When a sack gripper's fork swings shut, its rail must come to rest on rubber at both ends. Design the piece that holds one of those rubber buffers.

It is fixed to the flank of a bearing block, on two M8 threads 60 mm apart on a level line. Take the inner thread as datum, with x toward the outer end. The buffer's centre belongs at x = 25 mm, 119 mm below that line. It is 30 mm across with an M8 stud 8 mm long, and faces the rail, on the block's side of the part. The buffer's seat lies in the plane of the flank.

The fork closes with 110 Nm, and the rail is 92 mm from its pivot. Two buffers share the force, so each gets about 600 N, square to the flank and away from the block. Dusty air; 6,000 a year.

Flank and buffer seat lie in one plane, so the leg is a flat plate. The force bends it away from the block, and the screw line is the place to check.

There the plate is 92 mm wide, less two 9 mm holes. In 8 mm material the section modulus is 74 × 8² / 6 = 789 mm³. The moment is 600 N × 119 mm = 71 Nm, which makes 90 MPa. 6061-T6 bears more than twice that, and keeps the gripper light.

The same 8 mm gives the buffer's stud its full length of thread, tapped through, so no nut is needed. The outline wraps the two screws with 16 mm radii and the buffer with 24 mm, so the rubber is backed all over. Straight edges join them, and the leg is widest where the moment is largest. It is cut by laser. The shape works from either face, so one part fits both ends of a fork.

The part in FreeCAD (millimetres):

```python
"""Stop leg. The origin is the middle of the block's flank, with y up, so the brief's datum, the inner thread, lies at x = -15, y = 12."""

import math
import FreeCAD as App
import Part
from FreeCAD import Vector


def polar(radius, angle, about=(0, 0)):
    return (about[0] + radius * math.cos(math.radians(angle)), about[1] + radius * math.sin(math.radians(angle)))


def belt(circles):
    """The arcs of an outline, each as start, middle and end; straight lines join them."""
    normals = [math.degrees(math.atan2(b[1] - a[1], b[0] - a[0]) - math.acos((a[2] - b[2]) / math.dist(a[:2], b[:2]))) for a, b in zip(circles, circles[1:] + circles[:1])]
    arcs = []
    for k, (u, v, r) in enumerate(circles):
        sweep = (normals[k] - normals[k - 1]) % 360
        arcs.append([Vector(*polar(r, normals[k - 1] + sweep * t, (u, v)), 0) for t in (0, 0.5, 1)])
    return arcs


CLEAR = {3: 3.4, 4: 4.5, 5: 5.5, 6: 6.6, 8: 9, 10: 11, 12: 13.5, 16: 17.5, 20: 22, 24: 25}
ADAPTER_HEIGHT = 120
TOP_PLATE = 20
BEAM = 40
BEAM_TOP = -ADAPTER_HEIGHT - TOP_PLATE
BEAM_UNDER = BEAM_TOP - BEAM
BLOCK = (140, 40, 80)
BLOCK_EYES = [(-15, 12), (45, 12)]
FORK_Z = -235
CHEEK_SHEET = 8
BUFFER_STUD = (8, 8)
RAIL_Z = -92


def outline(circles):
    """The face of an outline."""
    arcs = belt(circles)
    edges = []
    for arc, following in zip(arcs, arcs[1:] + arcs[:1]):
        edges.append(Part.Arc(*arc).toShape())
        edges.append(Part.LineSegment(arc[2], following[0]).toShape())
    return Part.Face(Part.Wire(edges))


def hole(d, at):
    return Part.makeCylinder(d / 2, CHEEK_SHEET + 2, Vector(*at, -1))


BLOCK_Z = BEAM_UNDER - BLOCK[2] / 2
STOP_LEG_BUFFER = (10, FORK_Z + RAIL_Z - BLOCK_Z)
STOP_LEG = [(*BLOCK_EYES[1], 16), (*BLOCK_EYES[0], 16), (*STOP_LEG_BUFFER, 24)]

blank = outline(STOP_LEG).extrude(Vector(0, 0, CHEEK_SHEET))
holes = [hole(CLEAR[8], eye) for eye in BLOCK_EYES]
holes.append(hole(BUFFER_STUD[0], STOP_LEG_BUFFER))

result = blank.cut(holes)
Part.show(result)
```
